- Fixed wall of the first drag pass under a turbopump's blades. With the rotor's skirt it must drive gas down. Heights z from the casing joint.
- Skirt: 60 mm outside, down to z −36, 90,000 rpm clockwise from above. Speed adds 0.09 mm to its radius; knocks shift it 0.15 sideways.
- Lowest blades: 69 mm across, from z 0.4 to −2.1.
- Body: bore 78 below z −20, with a flat flange to stand on at z −37. Above z −20 an 80 mm gallery brings vent air through a 0.8 mm restrictor. The air must enter between blades and skirt passage.
- Exhaust gas, up to 18 mbar, lies below and must not creep into the gallery.
- On top, z 1: stator sheet, 74.8 across. The ring over it has a 75 mm skirt down to z −0.2.
- Clamped with 250 N; baked at 100 °C; 4,000 a year.

The skirt drags gas round, and grooves in the wall turn that motion downward. As the rotor runs clockwise, the grooves are right-handed. There are 18, each 1.2 mm deep and 2.5 mm wide along the axis, with a 60 mm lead. They run out at both ends, so the chasing tool has a free way in and out.

The lands are bored to 60.7 mm, a gap of 0.35 at rest. Speed takes 0.09 and a knock 0.15, which leaves about 0.1 mm.

Above z −5 the bore opens to 70 mm, clear of the blades. Four 1.5 mm holes at z −4 let the vent air in just under them. Together they have 7 mm² against the restrictor's 0.5, so they do not throttle it.

An O-ring in a groove at z −25 keeps exhaust gas out of the gallery. A 74.94 mm spigot on top centres the first ring.

It is turned from 6061-T6 tube.

The part in CadQuery (millimetres):

```python
"""Outer drag stator."""

import cadquery as cq

EDGE = 0.3
STACK_D = 78
PLAY = 0.06
STACK_Z = 1
SPACER_ID = 70
NEST_D = 75
NEST_H = 1.6
SLEEVE_D = 60
DRAG_LEAD, DRAG_STARTS, DRAG_W, DRAG_DEEP = 60, 18, 2.5, 1.2
DRAG_TOP = -5
DRAG_Z = -37
DRAG_SEAL_Z = -25
OUTER_LAND = SLEEVE_D / 2 + 0.35
AIR_D = 1.5
AIR_Z = -4
AIR_HOLES = 4
SQUEEZE, GLAND = 0.75, 1.3  # depth and width of an O-ring's rebate, in cords


def turned(*profiles):
    """A solid of revolution about Z through (radius, z) points."""
    points = [q for profile in profiles for q in profile]
    return cq.Workplane("XZ").polyline(points).close().revolve(360, (0, 0, 0), (0, 1, 0))


def rebate(d, cord):
    """The seat of an O-ring round a spigot of diameter d: its diameter and depth."""
    return d + 2 * GLAND * cord, SQUEEZE * cord


STACK_R = (STACK_D - PLAY) / 2


def spigot(top, d=NEST_D - PLAY, h=NEST_H - 0.2):
    return [(d / 2, top), (d / 2, top - h), (STACK_R, top - h)]


DRAG_PITCH = DRAG_LEAD / DRAG_STARTS
GROOVE_Z = DRAG_Z + EDGE - 2 * DRAG_PITCH


def drag_groove(r0, r1, lefthand):
    """A square helical groove, which starts below the stators."""
    helix = cq.Wire.makeHelix(DRAG_LEAD, -GROOVE_Z, r0, center=cq.Vector(0, 0, GROOVE_Z), lefthand=lefthand)
    return (
        cq.Workplane("XZ")
        .center(r0, GROOVE_Z)
        .rect(r1 - r0, DRAG_W, centered=False)
        .sweep(cq.Workplane(obj=helix), isFrenet=True)
    )


DRAG_SEAL_D = STACK_D - 2 * rebate(STACK_D, 2)[1]
DRAG_SEAL_W = 3
OUTER_DRAG_IN = [(SPACER_ID / 2, STACK_Z), (SPACER_ID / 2, DRAG_TOP), (OUTER_LAND, DRAG_TOP), (OUTER_LAND, DRAG_Z)]
DRAG_SEAL_SEAT = [(r, DRAG_SEAL_Z + s * DRAG_SEAL_W / 2) for r, s in ((STACK_R, 1), (DRAG_SEAL_D / 2, 1), (DRAG_SEAL_D / 2, -1), (STACK_R, -1))]

result = turned(spigot(STACK_Z), DRAG_SEAL_SEAT, [(STACK_R, DRAG_Z)], OUTER_DRAG_IN[::-1])

# first pass, right-handed: the gas goes down
groove = drag_groove(OUTER_LAND - 0.5, OUTER_LAND + DRAG_DEEP, False)
for k in range(DRAG_STARTS):
    result = result.cut(groove.rotate((0, 0, 0), (0, 0, 1), 360 * k / DRAG_STARTS))

air_hole = (
    cq.Workplane("YZ", origin=(SPACER_ID / 2 - 0.5, 0, AIR_Z))
    .circle(AIR_D / 2)
    .extrude(STACK_R - SPACER_ID / 2 + 0.5)
)
for k in range(AIR_HOLES):
    result = result.cut(air_hole.rotate((0, 0, 0), (0, 0, 1), 360 * k / AIR_HOLES))
```
